The 1 kW motor in a robot's base stands in a closed box without a fan. Its heat should go to the box's steel rear plate, which is in free air. This part bridges the gap.

- Datum: the inner face of the rear plate, 3 mm thick. The plate is 174 mm wide and 224.5 mm high, and has two 5.5 mm holes for this part's screws, one 44 mm above the other.
- The motor's flat side is parallel to it, 23.5 mm away, 44 mm wide and 89 mm high. Its middle lies 4 mm to one side of the middle between the two holes, and 2.5 mm above it.
- A soft heat-conducting sheet, 4.5 mm thick, goes between this part and the motor and is to be squeezed by 1 mm.
- The part comes out with the rear plate and must not be fixed to the motor, which is shifted to tension a belt.
- Allow for 100 W.
- Quantity: 800 a year, one in each base.

23.5 mm of gap less 3.5 mm of squeezed sheet leaves 20 mm, so that is the block's thickness. Its face is 40 × 76 mm, a little smaller than the motor's flat side. As the plate's holes lie 4 mm aside, 2 mm of its width overhangs that side, and 38 × 76 mm are in use.

In 6061-T6, which conducts about 167 W/(m K), the block's resistance is 0.020 / (167 × 0.040 × 0.076) = 0.04 K/W. That is 4 K at 100 W. Between motor and plate, most of the drop will be in the soft sheet. At 3 W/(m K), a common grade, it adds 0.0035 / (3 × 0.038 × 0.076) = 0.40 K/W, or 40 K at 100 W. A finer alloy would gain little; a face that covered the whole flat side would bring the sheet's drop down to 30 K.

The plate itself is the narrower way. It sheds about 10 W/(m² K) to free air, so at 50 K above the air its 174 × 224.5 mm lose only some 20 W. The block can pass on 100 W, but the plate can't shed that steadily. The rest must go into the cast base, through the plate's rim and the motor's mounting, and the motor's steady load must be kept to what holds it within its maker's temperature limit. What leaves through the rim crosses the sheet too, so the sheet carries more than those 20 W. Its drop lies between 8 K at 20 W and 40 K at 100 W, and a face that covered the whole flat side would save 2 to 10 K of it. The size stays if a run at full steady load shows the motor within that limit. If it doesn't, the face should grow to 44 × 89 mm before the load is cut, with the threads 4 mm aside of its middle and 2.5 mm below it, to meet the plate's holes.

It is milled from flat bar, starting with the face that meets the rear plate, as heat crosses there metal to metal. Two M5 threads, 44 mm apart and 14.8 mm deep, hold it from outside through the plate. They don't break through to the sheet's side. The block then leaves with the plate, and the motor stays free to move.

CAD program (CadQuery, mm):

```python
"""Heat block. Leads the motor's heat to the rear plate. The soft sheet's side is z = 0; the face that meets the rear plate, the brief's datum, is z = 20. y points up."""

import math
import cadquery as cq

PITCH = {2.5: 0.45, 3: 0.5, 4: 0.7, 5: 0.8, 6: 1.0, 8: 1.25, 10: 1.5, 12: 1.75}
POINT = 0.5 / math.tan(math.radians(70))  # a 140 degree drill's point, for each mm of diameter


def pilot(m, depth):
    """Diameter and full depth of the drill that goes before a tap."""
    return round((m - PITCH[m]) * 20) / 20, depth + 1.5 * PITCH[m] + 0.3


def tapped(m, depth):
    """The solid that a tapped hole takes away, with its mouth at z = 0."""
    r = m / 2
    d, deep = pilot(m, depth)
    section = [(0, -deep - POINT * d), (d / 2, -deep), (d / 2, -depth), (r, -depth), (r, 0.5), (0, 0.5)]
    return cq.Workplane("XZ").polyline(section).close().revolve(360, (0, 0), (0, 1))


HEAT_BLOCK, HEAT_AT, HEAT_SCREWS = (20, 40, 76), (4, 94), [(4, 72), (4, 116)]

thick, wide, high = HEAT_BLOCK
block = cq.Workplane("XY").rect(wide, high).extrude(thick)

screw_hole = tapped(5, 14.8)
for x, y in HEAT_SCREWS:
    block = block.cut(screw_hole.translate((x - HEAT_AT[0], y - HEAT_AT[1], thick)))

result = block
```
